Please design the base that carries a small robot arm, 600 a year. Datum is the centre of its underside; 0° points to the cable socket.

- Below: a flat plate with M8 threads on a 120 mm circle at 45°, 135°, 225° and 315°, and two 6 mm dowels standing 5 mm proud on 128 mm, at 0° and 180°. Bolts go in from above.
- Above: the first joint's flange, 85.9 mm across and 6 mm thick, seats at 87 mm height. Ten M4 screws on a 74 mm circle hold it, every 30° except 0° and 180°, reaching 7.2 mm in. A radial M3 screw at 0° fixes its angle. A wrench works above 93 mm, so stay below that.
- Cable socket: M20 × 1.5, 24 mm collar, axis 22 mm up, collar seat 62.5 mm out.
- Wires and a plug pair need the inside and a way up the centre.

Peak load is 117 N m, tilting or twisting. Splashes occur.

A hollow cone between a wide bolt circle and a narrower flange suits casting. 600 a year pays for a gravity die but hardly for a pressure die, so it is A356, machined at the seats and powder coated.

The cone is 140 mm across at the base, with walls of roughly 5 to 7 mm and 1.5° of draft on the bolt pockets. The pockets open outward, so a key reaches the M8 heads from above. The underside is open for the plug pair, and a 44 mm hole leads the wires up.

The deck under the flange is 11 mm thick. An M4 hole with its drill point is 10.3 mm deep, so all ten stay blind.

Flat lands inside back up the socket and the dowels. The tight spot is at 0°, where 1.3 mm remains between the dowel hole's drill point and the socket's seat. I accept it because both positions are given.

The model, in FreeCAD:

```python
"""Foot."""

import math
import FreeCAD as App
import Part
from FreeCAD import Vector

SHOULDER_HEIGHT = 157
FLANGE_T = 6                # flange, and the recess that takes it
GAP = 11.5
COUPLING_ANGLES = [a for a in range(30, 360, 30) if a != 180]
COUPLING_THREAD, POSITION_HOLE = 8.5, 3.1
POSITION_SEAT, POSITION_SUNK = 6, 0.5
CLEAR = {2: 2.4, 2.5: 2.9, 3: 3.4, 4: 4.5, 5: 5.5, 6: 6.6, 8: 9}
PITCH = {2: 0.4, 2.5: 0.45, 3: 0.5, 4: 0.7, 5: 0.8, 6: 1, 8: 1.25, 10: 1, 14: 0.75, 15: 1, 20: 1.5}   # fine from M10: sockets and shaft nuts
DRILL_POINT = 140

LARGE_D = 92                # housing, at its output end
LARGE_FRONT = 52.5          # to the housing's output edge
LARGE_SCREW = 4             # coupling screws
LARGE_SCREW_CIRCLE = 74
LARGE_BRANCH_D, LARGE_BORE = LARGE_D - 1, LARGE_D - 6

FOOT_D, FOOT_RIM, FOOT_WALL, FOOT_DECK, FOOT_HOLE = 140, 14, 6, 11, 44
FOOT_H = SHOULDER_HEIGHT - LARGE_FRONT - GAP
BOLT_CIRCLE = 120
BOLT_SEAT = 10
SCALLOP_D = 25
INLET_Z, INLET_FACE, INLET_SEAT, INLET_THREAD = 22, 62.5, 27, 20
FOOT_DOWEL = 6
FOOT_DOWEL_CIRCLE = 128
FOOT_DOWEL_OUT = 5                                                  # above the stand plate: one dowel ends under the socket's seat
CAST_STOCK, CAST_DRAFT = 1.5, 1.5


def polar(r, angle):
    return r * math.cos(math.radians(angle)), r * math.sin(math.radians(angle))


def tan(angle):
    return math.tan(math.radians(angle))


def on_circle(r, angles):
    return [polar(r, a) for a in angles]


def evenly(count, first=0):
    return [first + 360 * k / count for k in range(count)]


def top_at(z):
    return App.Placement(Vector(0, 0, z), App.Rotation())


def underside_at(z):
    return App.Placement(Vector(0, 0, z), App.Rotation(Vector(1, 0, 0), 180))


def side_at(r, z):
    """Faces +x, with its own x up."""
    return App.Placement(Vector(r, 0, z), App.Rotation(Vector(1, 0, 1), 180))


def turned(outside):
    """A solid turned about z, from its contour as (diameter, z), z rising."""
    points = [Vector(d / 2, 0, z) for d, z in outside]
    points += [Vector(0, 0, outside[-1][1]), Vector(0, 0, outside[0][1])]
    section = Part.Face(Part.makePolygon(points + points[:1]))
    return section.revolve(Vector(0, 0, 0), Vector(0, 0, 1), 360)


def slot(length, width):
    """A slot along x, by the distance of its centres and its width."""
    x, r = length / 2, width / 2
    return Part.Wire([
        Part.LineSegment(Vector(-x, -r, 0), Vector(x, -r, 0)).toShape(),
        Part.Arc(Vector(x, -r, 0), Vector(x + r, 0, 0), Vector(x, r, 0)).toShape(),
        Part.LineSegment(Vector(x, r, 0), Vector(-x, r, 0)).toShape(),
        Part.Arc(Vector(-x, r, 0), Vector(-x - r, 0, 0), Vector(-x, -r, 0)).toShape(),
    ])


def circles_at(shape, z):
    return [e for e in shape.Edges if isinstance(e.Curve, Part.Circle) and abs(e.CenterOfMass.z - z) < 0.01]


def pilot(kind, d, depth):
    """Diameter and full depth of the drill that goes before a tap or reamer."""
    if "tap" in kind:
        return d - PITCH[d], depth + 1.5 * PITCH[d] + 0.1
    return round(d - 0.2, 1), depth + 0.6


def drill(part, table):
    """Cuts a table of holes in the part."""
    for name, kind, face, spots, d, depth in table:
        if kind.startswith("blind"):
            core, deep = pilot(kind, d, depth)
            cutter = turned([(0.2, -deep - core / 2 / tan(DRILL_POINT / 2)), (core, -deep), (core, -depth), (d, -depth), (d, 0)])
        else:
            cutter = Part.makeCylinder(d / 2, depth, Vector(0, 0, -depth))
        for x, y in spots:
            spot = App.Placement(Vector(x, y, 0), App.Rotation())
            part = part.cut(cutter.transformed((face * spot).toMatrix()))
    return part


CENTRE = [(0, 0)]
BOLT_ANGLES = evenly(4, 45)
FOOT_SEAT, FOOT_DOWEL_SPOTS = top_at(FOOT_H - FLANGE_T), on_circle(FOOT_DOWEL_CIRCLE / 2, (0, 180))
# Under the position screw's head
POSITION_FACE = side_at(LARGE_BRANCH_D / 2 - POSITION_SUNK, FOOT_H - FLANGE_T / 2)


def position_seat():
    """A spot face that runs out over the rim."""
    cut = Part.Face(slot(FLANGE_T, POSITION_SEAT)).extrude(Vector(0, 0, 2))
    cut.translate(Vector(FLANGE_T / 2, 0, 0))
    return cut.transformed(POSITION_FACE.toMatrix())


def scallops(grow, floor):
    """The four bolt pockets of the foot, or with grow the walls behind them."""
    sections = []
    for z in (floor, FOOT_H):
        section = slot(20, SCALLOP_D + 2 * grow + 2 * (z - BOLT_SEAT) * tan(CAST_DRAFT))
        sections.append(section.translated(Vector(BOLT_CIRCLE / 2 + 14.8, 0, z)))
    pocket = Part.makeLoft(sections, True, True)
    return [pocket.rotated(Vector(0, 0, 0), Vector(0, 0, 1), angle) for angle in BOLT_ANGLES]


def foot_room():
    ceiling = FOOT_H - FLANGE_T - FOOT_DECK
    room = turned([(FOOT_D - 2 * FOOT_WALL - 2, -CAST_STOCK), (FOOT_D - 2 * FOOT_WALL - 4, FOOT_RIM), (LARGE_D - 4, ceiling)])
    room = room.makeFillet(4, circles_at(room, ceiling))
    for wall in scallops(FOOT_WALL - 1, -CAST_STOCK - 1):
        room = room.cut(wall)
    # lands for the socket and the dowels
    corners = [(INLET_FACE - 3, -CAST_STOCK), (FOOT_D, -CAST_STOCK), (FOOT_D, ceiling), (INLET_FACE - 16, ceiling)]
    points = [Vector(x, -FOOT_D / 2, z) for x, z in corners]
    land = Part.Face(Part.makePolygon(points + points[:1])).extrude(Vector(0, FOOT_D, 0))
    return room.cut(land).cut(land.mirror(Vector(0, 0, 0), Vector(1, 0, 0)))


def foot_casting():
    seat = FOOT_H - FLANGE_T + CAST_STOCK
    casting = turned([(FOOT_D, -CAST_STOCK), (FOOT_D - 2, FOOT_RIM), (LARGE_BRANCH_D + 0.4, FOOT_H - FLANGE_T), (LARGE_BRANCH_D - 0.2, FOOT_H + CAST_STOCK)])
    casting = casting.makeFillet(40, circles_at(casting, FOOT_RIM))
    for pocket in scallops(0, BOLT_SEAT + 1):
        casting = casting.cut(pocket)
    casting = casting.cut(foot_room())
    return casting.cut(turned([(FOOT_HOLE + 2, seat - 2 * FOOT_DECK), (FOOT_HOLE, seat), (LARGE_BORE - 3, seat), (LARGE_BORE - 2, FOOT_H + CAST_STOCK)]))


# name, kind, face, spots, diameter, depth
FOOT_HOLES = [("bolt seats", "seat", top_at(BOLT_SEAT + 1), on_circle(BOLT_CIRCLE / 2, BOLT_ANGLES), 15, 1),
              ("bolts", "drill", underside_at(0), on_circle(BOLT_CIRCLE / 2, BOLT_ANGLES), CLEAR[8], BOLT_SEAT + 1),
              ("dowels", "blind ream", underside_at(0), FOOT_DOWEL_SPOTS, FOOT_DOWEL + 0.02, FOOT_DOWEL_OUT + 0.5),
              ("socket seat", "seat", side_at(FOOT_D / 2, INLET_Z), CENTRE, INLET_SEAT, FOOT_D / 2 - INLET_FACE),
              ("socket", "tap", side_at(INLET_FACE, INLET_Z), CENTRE, INLET_THREAD, 10),
              ("coupling screws", "blind tap", FOOT_SEAT, on_circle(LARGE_SCREW_CIRCLE / 2, COUPLING_ANGLES), LARGE_SCREW, COUPLING_THREAD),
              ("position screw", "drill", POSITION_FACE, CENTRE, POSITION_HOLE, 2.5)]

foot = foot_casting()
foot = foot.common(Part.makeBox(2 * FOOT_D, 2 * FOOT_D, FOOT_H, Vector(-FOOT_D, -FOOT_D, 0)))
recess = turned([(LARGE_BORE, 0), (LARGE_BORE, FLANGE_T - 0.4), (LARGE_BORE + 0.8, FLANGE_T)])
foot = foot.cut(recess.transformed(FOOT_SEAT.toMatrix()))
foot = foot.cut(position_seat())
foot = drill(foot, FOOT_HOLES)

result = foot.removeSplitter()
Part.show(result)
```
